Design the bladder of a pipe plug that swells from its relaxed size, which must enter a 42 mm pipe, until it seals a pipe of up to 100 mm. It is filled with air at 40 kPa, of which at least 8 kPa must reach the wall of the largest pipe. Measured from the cap's flat face, the rear seat is a 33.5 mm spigot with beads of 34 mm crest at 3.5 and 6.5 mm, a 7 mm band pinched to 36.8 mm bore centred at 5 mm, and a 35.5 mm collar from 10.3 mm. The front seat is a nose piece with a 17 mm land from 71 mm, a groove 13 mm across at its floor from 77 to 79.5 mm with a square front wall, and a 21 mm collar from 84 to 86 mm. A second 7 mm band, of 20.5 mm bore, sits inside the bladder at 77.2 mm. Walls are oily; 20,000 a year.

Soft polychloroprene, about 35 Shore A, stands oil and large stretch. At 40 mm across, the bladder enters the smallest pipe with 1 mm to spare all round, and its outside stretches by 150% in the largest. A 1.5 mm wall takes about 0.4 MPa × 1.5 / 19.25 = 31 kPa to swell, so some 9 to 10 kPa reach the pipe.

The mouth is thicker, 2 mm, and its band squeezes it to 1.4 mm over the beads. It lies in a 37 mm waist next to a 40 mm lip, and long blends lead from there to the thin wall.

The front band sits inside, so the neck points inward for 15 mm. It is 2.5 mm thick with a 16.6 mm bore, and its inner bead fills the nose's groove, where the square wall takes the pull.

It is compression moulded over a core, in a cavity that is one piece from the end of the waist's blend forward, so that no parting line crosses the sealing band. The waist is 3 mm narrower than the lip and the body, so a split ring forms it and opens first. The core then draws out through the mouth, which leaves the neck free to stretch off the separate pin that forms its bore and bead. Rounded shoulders of 5.5 mm help it into the pipe.

The model, in CadQuery:

```python
"""Bladder."""

import cadquery as cq

ROOT_R = 0.8
BLADDER_D, BLADDER_L, SHOULDER_R, LIP_L, LIP_R = 40, 86, 5.5, 1.5, 0.5
WAIST_D, WAIST_L, WAIST_R, BLEND_L, BLEND_R = 37, 9, 3, 4.5, 12
BLADDER_WALL, END_WALL, MOUTH_BORE, NECK_BORE, NECK_L = 1.5, 2.5, 33, 16.6, 15
NOSE_D = 17
NOSE_R = 1
NOSE_COLLAR, NOSE_COLLAR_L, NECK_BEAD_H, NECK_BEAD_L, NECK_BEAD_AT = 21, 2, 2, 2.5, 6.5


def neck_seat(d, end):
    """Where nose and bladder meet, as (radius, z): a bead in a groove whose square wall takes the pull, then a round collar."""
    land, rise = d / 2, (NOSE_COLLAR - NOSE_D) / 2
    floor, wall, flank = land - NECK_BEAD_H, end - NECK_BEAD_AT, end - NOSE_COLLAR_L
    return [(land, end - NECK_L, LIP_R), (land, wall - NECK_BEAD_L - NECK_BEAD_H, LIP_R), (floor, wall - NECK_BEAD_L, LIP_R),
            (floor, wall, LIP_R), (land, wall, ROOT_R), (land, flank - rise, NOSE_R), (land + rise, flank, NOSE_R), (land + rise, end, NOSE_R)]


def half_section(*points):
    """A sketch of (radius, z) corners, to be revolved about z; a third number rounds that corner."""
    corners = [p[:2] for p in points]
    sketch = cq.Sketch().polygon(corners + corners[:1])
    for r, z, radius in (p for p in points if len(p) == 3):
        sketch = sketch.reset().vertices(cq.selectors.NearestToPointSelector((r, z, 0))).fillet(radius)
    return sketch.reset()


outer, inner, waist, mouth = BLADDER_D / 2, BLADDER_D / 2 - BLADDER_WALL, WAIST_D / 2, MOUTH_BORE / 2
neck, floor = NECK_BORE / 2 + END_WALL, BLADDER_L - END_WALL

# The far neck points inward, and an ear clamp keeps its bead in the nose's groove
section = half_section(
    (mouth, 0), (outer, 0), (outer, LIP_L - LIP_R, LIP_R), (waist, LIP_L), (waist, WAIST_L, WAIST_R),
    (outer, WAIST_L + BLEND_L, BLEND_R), (outer, BLADDER_L, SHOULDER_R), *neck_seat(NECK_BORE, BLADDER_L)[::-1],
    (neck, BLADDER_L - NECK_L, ROOT_R), (neck, floor - END_WALL, ROOT_R), (neck + END_WALL, floor, ROOT_R),
    (inner, floor, SHOULDER_R - BLADDER_WALL), (inner, WAIST_L + BLEND_L + BLADDER_WALL, BLEND_R), (mouth, WAIST_L, WAIST_R))

result = cq.Workplane("XZ").placeSketch(section).revolve(360, (0, 0, 0), (0, 1, 0))
```
